This piece joins a robot's hollow base shell to the flat plate below it. Positions are (x, y) in mm from the shoulder axis, y to the rear.

- Plate below: 252 wide, y -95 to 300. M8 threads at (±77, -76) and (±77, 250). Two 6 mm pins stand 7 up at (-55, -80) and (66, 240); their spacing varies by ±0.09. The plate's own M8 screws, on washers 21 across, stand 12 up at (±45, -20) and (±106, 245).
- Shell above: a nose of radius 86.5 and a flat back at y 232, with walls 4.2 and 6 thick. M6 threads, 16 deep, at (0, -80), (±80, 0), (±80, 106) and (±80, 220). Two 5 mm pins stand 6 down at (±80, 117), spacing ±0.06.
- The shell is joined first; the pair must then come off the plate from above.
- Leads hang 6 below the shell's edge, inside it.
- Twist about the axis: 750 N m in a crash.
- 100 a year.

The foot must sit flat, place two parts exactly and leave the shell's inside open. I mill it from 6061 plate, 184 x 356 x 18 mm, and anodise it.

The foot's M8 screws stand outside the shell, so they can be reached from above. At 10 kN each, with friction of 0.2 and a radius of 180 mm from their centre, four hold 1,440 N m against 750. The M6 heads sink 7 mm into the underside, which leaves 11 mm under them.

Pins this far apart would jam in two round holes. Each pair gets one round hole and one slot that points at it, with 0.04 mm of play across and 1 mm each way along. The holes are 8 mm deep below and 7 mm above, so each pin stays 1 mm off the floor.

A window follows the shell's inside, with lands left at its screws. A pocket from below, under a 5 mm skin, lightens the rear.

CAD program (FreeCAD, mm):

```python
"""Foot."""

import math
import FreeCAD as App
import Part
from FreeCAD import Vector

CLEAR = {3: 3.4, 4: 4.5, 5: 5.5, 6: 6.6, 8: 9}
SINK = {3: (6.5, 3.5), 4: (8, 4.5), 5: (10, 5.5), 6: (11, 7)}
BASE_DOWEL = 6
BASE_DOWEL_DEPTH = 8
DOWEL_SLOT_PLAY, DOWEL_SLOT_TRAVEL = 0.04, 1  # of two dowels far apart, one stands in a slot: play across it, and each way along it


def both_sides(*places):
    """Each place, and its mirror image across the y axis."""
    return [(side * x, y) for x, y in places for side in (-1, 1)]


FOOT_DOWELS = [(-55, -80), (66, 240)]
FOOT_W, FOOT_T, FOOT_FRONT, FOOT_BACK, FOOT_CORNER = 184, 18, -94, 262, 3
FOOT_HOLES, FOOT_SINK = both_sides((77, -76), (77, 250)), (20, 4)
FOOT_WINDOW_R, FOOT_WINDOW_BACK, FOOT_POCKET_W, FOOT_SKIN = 81, 226, 116, 5
SHELL_BACK = 232
RIB_AT = 80
SHELL_SCREWS = [(0, -RIB_AT), *both_sides((RIB_AT, 0), (RIB_AT, 106), (RIB_AT, 220))]
SHELL_DOWELS, SHELL_DOWEL, SHELL_DOWEL_DEPTH = both_sides((RIB_AT, 117)), 5, 7


def drilled(places, diameter, depth, z=0):
    """A cylinder at each place, from z upwards."""
    return [Part.makeCylinder(diameter / 2, depth, Vector(x, y, z)) for x, y in places]


def counterbored(places, size, through):
    """Screw holes with their heads sunk from below."""
    return drilled(places, CLEAR[size], through) + drilled(places, *SINK[size])


def dowel_slot(pin, places, depth, z=0):
    """For the second of two dowels. It points at the first one's round hole, so it sets the angle and leaves their distance free."""
    (x0, y0), (x1, y1) = places
    r, t = (pin + DOWEL_SLOT_PLAY) / 2, DOWEL_SLOT_TRAVEL
    outline = Part.Wire([
        Part.makeLine(Vector(-t, -r, 0), Vector(t, -r, 0)),
        Part.Arc(Vector(t, -r, 0), Vector(t + r, 0, 0), Vector(t, r, 0)).toShape(),
        Part.makeLine(Vector(t, r, 0), Vector(-t, r, 0)),
        Part.Arc(Vector(-t, r, 0), Vector(-t - r, 0, 0), Vector(-t, -r, 0)).toShape(),
    ])
    slot = Part.Face(outline).extrude(Vector(0, 0, depth))
    angle = math.degrees(math.atan2(y1 - y0, x1 - x0))
    slot.Placement = App.Placement(Vector(x1, y1, z), App.Rotation(Vector(0, 0, 1), angle))
    return slot


def upright_edges(box):
    return [e for e in box.Edges if e.BoundBox.ZLength > 1]


def short_arc(centre, start, end):
    """The shorter arc about the centre."""
    middle = (start + end) * 0.5 - centre
    middle.normalize()
    return Part.Arc(start, centre + middle * (start - centre).Length, end).toShape()


def round_screws(radius, back, width, corner):
    """The inside of the base, with a rib left at each of the shell's screws: of this width, but wider where it takes a pin too, and filling the rear corners."""
    rib_corner = 4
    (_, screw_y), (_, dowel_y), (_, last_y) = SHELL_SCREWS[3], SHELL_DOWELS[0], SHELL_SCREWS[-1]
    tip = RIB_AT - width / 2
    core = tip + rib_corner  # centres of the rib corners
    half = width / 2 - rib_corner
    wall = radius - corner  # centres of the cutter along the wall
    reach = corner + rib_corner
    drop = math.sqrt(reach**2 - (core - wall)**2)

    def touch(rib, cutter):
        return rib + (cutter - rib) * (rib_corner / reach)

    # the right half, from the front rib to the back
    edges = []
    at = Vector(0, -tip, 0)

    def line_to(x, y):
        nonlocal at
        end = Vector(x, y, 0)
        edges.append(Part.makeLine(at, end))
        at = end

    def arc_to(centre, end):
        nonlocal at
        edges.append(short_arc(centre, at, end))
        at = end

    # the bay in the round nose
    distance = math.hypot(core, half)
    angle = math.atan2(-half, core) - math.acos((wall**2 + distance**2 - reach**2) / (2 * wall * distance))
    side_cutter = Vector(wall * math.cos(angle), wall * math.sin(angle), 0)
    front_cutter = Vector(-side_cutter.y, -side_cutter.x, 0)
    front_rib, side_rib = Vector(half, -core, 0), Vector(core, -half, 0)
    line_to(half, -tip)
    arc_to(front_rib, touch(front_rib, front_cutter))
    arc_to(front_cutter, front_cutter * (radius / wall))
    arc_to(Vector(0, 0, 0), side_cutter * (radius / wall))
    arc_to(side_cutter, touch(side_rib, side_cutter))
    arc_to(side_rib, Vector(tip, -half, 0))

    # the bays along the straight side
    for low, high in ((half, screw_y - half), (dowel_y + half, last_y - half)):
        low_rib, high_rib = Vector(core, low, 0), Vector(core, high, 0)
        low_cutter, high_cutter = Vector(wall, low + drop, 0), Vector(wall, high - drop, 0)
        line_to(tip, low)
        arc_to(low_rib, touch(low_rib, low_cutter))
        arc_to(low_cutter, Vector(radius, low + drop, 0))
        line_to(radius, high - drop)
        arc_to(high_cutter, touch(high_rib, high_cutter))
        arc_to(high_rib, Vector(tip, high, 0))

    # the rear corner
    line_to(tip, back - corner)
    arc_to(Vector(tip - corner, back - corner, 0), Vector(tip - corner, back, 0))
    line_to(0, back)

    # the left half, from the back to the front rib
    left = [e.mirror(Vector(0, 0, 0), Vector(1, 0, 0)) for e in reversed(edges)]
    return Part.Face(Part.Wire(edges + left))


def foot_outline():
    x, c = FOOT_W / 2, FOOT_CORNER
    points = [
        (-x + c, FOOT_FRONT), (x - c, FOOT_FRONT), (x, FOOT_FRONT + c), (x, FOOT_BACK - c),
        (x - c, FOOT_BACK), (-x + c, FOOT_BACK), (-x, FOOT_BACK - c), (-x, FOOT_FRONT + c),
    ]
    return Part.Face(Part.makePolygon([Vector(px, py, 0) for px, py in points + points[:1]]))


def foot_window():
    return round_screws(FOOT_WINDOW_R, FOOT_WINDOW_BACK, 17, 9)


def foot_pocket():
    pocket = Part.makeBox(FOOT_POCKET_W, FOOT_BACK - FOOT_SKIN - SHELL_BACK, FOOT_T - FOOT_SKIN,
                          Vector(-FOOT_POCKET_W / 2, SHELL_BACK, 0))
    return pocket.makeFillet(9, upright_edges(pocket))


foot = foot_outline().extrude(Vector(0, 0, FOOT_T))
foot = foot.cut(foot_window().extrude(Vector(0, 0, FOOT_T)))
foot = foot.cut(foot_pocket())

holes = drilled(FOOT_HOLES, CLEAR[8], FOOT_T)
holes += drilled(FOOT_HOLES, *FOOT_SINK, z=FOOT_T - FOOT_SINK[1])
holes += drilled(FOOT_DOWELS[:1], BASE_DOWEL, BASE_DOWEL_DEPTH)
holes.append(dowel_slot(BASE_DOWEL, FOOT_DOWELS, BASE_DOWEL_DEPTH))
holes += drilled(SHELL_DOWELS[:1], SHELL_DOWEL, SHELL_DOWEL_DEPTH, FOOT_T - SHELL_DOWEL_DEPTH)
holes.append(dowel_slot(SHELL_DOWEL, SHELL_DOWELS, SHELL_DOWEL_DEPTH, FOOT_T - SHELL_DOWEL_DEPTH))
holes += counterbored(SHELL_SCREWS, 6, FOOT_T)
for hole in holes:
    foot = foot.cut(hole)

result = foot.removeSplitter()
Part.show(result)
```
